- Job: joins three legs, a gearmotor and three frame rods at the front of an in-pipe crawler. Datums: the pipe axis and the hub's inner face.
- Rods: three, 5.94 mm, 24.6 mm off axis, midway between the legs.
- Legs: 19 mm square tubes on 6 mm pins, 52 mm off axis, 120° apart, 7.25 mm from the inner face. Each tube runs 7.5 mm past its pin and swings from 25° to 50° to the axis.
- Gearmotor on the inner face: pilot 22 × 2 mm, four M3 threads on a 21 mm square, 8 mm shaft with a 2 mm key.
- Plain bush 14 × 16 × 10 mm on the axis, outer end at 15.5 mm.
- Bearing 8 × 16 × 4 mm, 25.9 mm off axis toward one leg, outer end at 15 mm; its shaft passes through the hub.
- An M3 screw for an electronics box, 30 mm off axis, square to that leg: on the left, seen from the outer face with that leg up.
- Loads: up to 740 N at a hinge, 2 kN in all toward the inner face.
- Dry pipes; 25 a year.

Everything here has to share one axis, so the hub is one 14.5 mm aluminium plate, milled, with the pin holes reamed in a jig. It is painted with the bores masked.

Each leg sits in a fork 19.4 mm wide. The tube's end corner sweeps 12.1 mm round the pin, and the fork's floor lies 12.5 mm from it. The fork's ears are 4.1 mm thick, so 740 N presses the pin holes with 740 / (2 × 4.1 × 6) = 15 MPa.

The motor's pilot has a seat 2.5 mm deep and the bush one 9 mm deep. The 3 mm web between them has an 11 mm hole, which lets the keyed shaft through.

Circlips on the rods hold the hub. The rod holes keep square edges on the inner face, where the circlips take the 2 kN; the outer edges are chamfered. The rods' own chamfered ends lead them in.

The part in build123d (millimetres):

```python
"""Front hub."""

from math import atan2, cos, degrees, hypot, radians, sin
from build123d import *

CLEAR = {3: 3.4, 4: 4.5, 6: 6.6}  # clearance holes
BEARING_D = 16
BEARING_SEAT = 3.5  # depth of the bearing's pocket; H7, as only the turning inner ring is pressed
RELIEF_D, RELIEF = 13.5, 0.3  # frees the inner ring at the pocket's floor
SHAFT_PASS = 8.5
BUSH_FLANGE_T = 1
NECK_BUSH_D = 16
NECK_BUSH_L = 10
PIN_HOLE = 6
LEAD_IN = 0.3
PLANES = (0, 120, 240)
HUB_T = 14.5
FORK_W, FORK_GAP, FORK_ROOT, FORK_TIP = 27.6, 19.4, 39.5, 59
FORK_CORNER_R = 1.6  # cutter radius in the forks
HINGE_R = 52
ROD_R = 24.6
ROD_HOLE = 6
ROD_SPOTS = [(ROD_R * sin(radians(a)), -ROD_R * cos(radians(a))) for a in PLANES]
MODULE = 0.7
GEAR_TEETH = 48
PINION_TEETH = 26
GEAR_SHAFT_R = MODULE * (GEAR_TEETH + PINION_TEETH) / 2
NECK_BUSH_SEAT, KEY_PASS = NECK_BUSH_L - BUSH_FLANGE_T, 11
PILOT_D = 22
PILOT_H = 2
MOTOR_SPOTS = [(i * 10.5, j * 10.5) for i in (1, -1) for j in (1, -1)]
FOOT_Y = 30
FRONT_FOOT_Z = 0
UP = (Align.CENTER, Align.CENTER, Align.MIN)
DOWN = (Align.CENTER, Align.CENTER, Align.MAX)


def polar(r, angle):
    return r * cos(radians(angle)), r * sin(radians(angle))


def turned(point, angle):
    return polar(hypot(*point), degrees(atan2(point[1], point[0])) + angle)


def drill(d, spots, z0, z1):
    with Locations(*[(x, y, z0) for x, y in spots]):
        Cylinder(d / 2, z1 - z0, align=UP, mode=Mode.SUBTRACT)


def countersink(d, spots, z, way):
    """Lead-in of holes that open at z toward way (1 or -1)."""
    with Locations(*[Location((x, y, z), (0 if way > 0 else 180, 0, 0)) for x, y in spots]):
        Cone(d / 2 - LEAD_IN, d / 2 + LEAD_IN, 2 * LEAD_IN, align=DOWN, mode=Mode.SUBTRACT)


def bearing_pocket(spot, z, way, deep=BEARING_SEAT):
    """Seat for an 8 x 16 bearing that opens at z toward way."""
    drill(BEARING_D, [spot], *sorted((z, z - way * deep)))
    drill(RELIEF_D, [spot], *sorted((z, z - way * (deep + RELIEF))))
    countersink(BEARING_D, [spot], z, way)


def hub_outline():
    w, g = FORK_W / 2, FORK_GAP / 2
    fork = [(w, FORK_ROOT), (w, FORK_TIP), (g, FORK_TIP), (g, FORK_ROOT), (-g, FORK_ROOT), (-g, FORK_TIP), (-w, FORK_TIP), (-w, FORK_ROOT)]
    with BuildSketch() as outline:
        Polygon(*[turned(p, a) for a in PLANES for p in fork], align=None)
        fillet([v for v in outline.vertices() if abs(hypot(v.X, v.Y) - hypot(g, FORK_ROOT)) < 0.01], FORK_CORNER_R)
    return outline.sketch


def hub():
    """The plate with its forks and the holes for rods, motor screws, bearing and pins; z = 0 is the inner face."""
    with BuildPart() as plate:
        extrude(hub_outline(), HUB_T)
        drill(ROD_HOLE, ROD_SPOTS, 0, HUB_T)
        countersink(ROD_HOLE, ROD_SPOTS, HUB_T, 1)  # the inner edges stay square, as their circlips take the thrust; the rods' ends lead in
        drill(CLEAR[3], MOTOR_SPOTS, 0, HUB_T)
        drill(SHAFT_PASS, [(0, GEAR_SHAFT_R)], 0, HUB_T)
        bearing_pocket((0, GEAR_SHAFT_R), HUB_T, 1)
        with Locations(*[Rot(0, 0, a) * Pos(0, HINGE_R, HUB_T / 2) * Rot(0, 90, 0) for a in PLANES]):
            Cylinder(PIN_HOLE / 2, FORK_W, mode=Mode.SUBTRACT)
    return plate.part


FRONT_BOX_HOLE = (-FOOT_Y, FRONT_FOOT_Z)
PILOT_SEAT = PILOT_H + 0.5

with BuildPart() as front:
    add(hub())
    drill(CLEAR[3], [FRONT_BOX_HOLE], 0, HUB_T)  # holds the driver box
    drill(PILOT_D, [(0, 0)], 0, PILOT_SEAT)  # centres the gearmotor
    countersink(PILOT_D, [(0, 0)], 0, -1)
    drill(KEY_PASS, [(0, 0)], 0, HUB_T)
    drill(NECK_BUSH_D, [(0, 0)], HUB_T - NECK_BUSH_SEAT, HUB_T)
    countersink(NECK_BUSH_D, [(0, 0)], HUB_T, 1)

result = front.part
```
